- Blue round trim on the outer side of a toy robot's ankle. It should look like a joint cap with a line across it.
- Datum: the middle of the flat round face that it covers, 37 mm across, on a 1.8 mm ABS wall.
- Two 3.1 mm holes go through that wall, 8.4 mm to either side of the middle and 7.1 mm below it.
- A silver half ring surrounds the upper half. Its bore is 36.2 mm and it stands 1.3 mm off the face.
- The disc may stand up to 2.5 mm off the face. Behind the wall there is 2 mm of free depth at the holes.
- It carries no working load, but children pick at its edge and knock it on floors.
- 120,000 a year.

The disc has to fill the half ring, sit flat and give fingernails no hold. I mould it in blue ABS, so a scratch shows no other colour, and the same cement suits disc and wall.

It is 36 mm across, 0.1 mm clear of the ring all round. The plate is about 1.7 mm thick and ends 0.4 mm above the ring, where its rim is bevelled from 35.9 to 35 mm. The lower half of the rim has no ring round it and stands bare, 1.7 mm off the face. There it leans slightly inward, so it has no lip to lift, and the cement line under it is too thin for a nail. A solid plate this thin needs no coring.

Two 3 mm pegs reach 2.5 mm behind the back face and right through the wall. They place the disc and set its angle, which matters because of the stepped line across the front. That line is a groove only 0.3 mm deep, with sloping sides, so it leaves the mould straight. The model leaves 0.04 mm between back and wall for cement. Nothing on the disc holds that gap, so the disc is pressed flat until the cement sets.

Solid pegs would put 3 mm of plastic behind a 1.7 mm plate and leave sink marks on the front. So each peg has a 1.4 mm bore, 2.5 mm deep from its end, which leaves it a 0.8 mm wall, about half the plate's thickness.

The model, in FreeCAD:

```python
"""Ankle disc. x points out of the ankle and z up; the face that it covers lies at x = 28.2, with its middle on the x axis."""

import math
import FreeCAD as App
import Part
from FreeCAD import Vector


def polar(radius, angle):
    return radius * math.cos(math.radians(angle)), radius * math.sin(math.radians(angle))


BOND = 0.04  # cement line under a trim
PEG = 3
PEG_BORE = 1.4  # leaves a peg's wall about half as thick as the plate, against sink marks
DISC_D, DISC_X = 36, 28.2
DISC_PEGS = [polar(11, angle) for angle in (-40, -140)]
X = Vector(1, 0, 0)


def inset(points, by):
    """A counterclockwise outline moved inward."""
    sides = zip(points, points[1:] + points[:1])
    ways = [Vector(p[1] - q[1], q[0] - p[0], 0).normalize() for p, q in sides]
    out = []
    for k, p in enumerate(points):
        move = (ways[k - 1] + ways[k]) * (by / (1 + ways[k - 1].dot(ways[k])))
        out.append((p[0] + move.x, p[1] + move.y))
    return out


def prism(points, root, tip, draft):
    """An outline drawn from root to tip, narrowing by the draft."""
    narrowed = inset(points, abs(tip - root) * math.tan(math.radians(draft)))
    wires = []
    for level, outline in ((root, points), (tip, narrowed)):
        corners = [Vector(level, y, z) for y, z in outline]
        wires.append(Part.makePolygon(corners + corners[:1]))
    return Part.makeLoft(wires, True, True)


def pin(centre, d, start, end):
    return Part.makeCylinder(d / 2, end - start, Vector(start, *centre), X)


top = DISC_X + 1.7
step = [(-19, 1.6), (-3, 1.6), (3, -2.4), (19, -2.4), (19, -1.6), (3.3, -1.6), (-2.7, 2.4), (-19, 2.4)]

foot = DISC_X + BOND
disc = Part.makeCone(DISC_D / 2, (DISC_D - 0.1) / 2, top - 0.5 - foot, Vector(foot, 0, 0), X)
rim = Part.makeCone((DISC_D - 0.1) / 2, (DISC_D - 1) / 2, 0.5, Vector(top - 0.5, 0, 0), X)
pegs = [pin(centre, PEG, DISC_X - 2.5, DISC_X + 0.5) for centre in DISC_PEGS]
disc = disc.multiFuse([rim] + pegs).removeSplitter()
for centre in DISC_PEGS:
    disc = disc.cut(pin(centre, PEG_BORE, DISC_X - 3, DISC_X))
disc = disc.cut(prism(step, top + 0.5, top - 0.3, draft=3))

result = disc.removeSplitter()
Part.show(result)
```
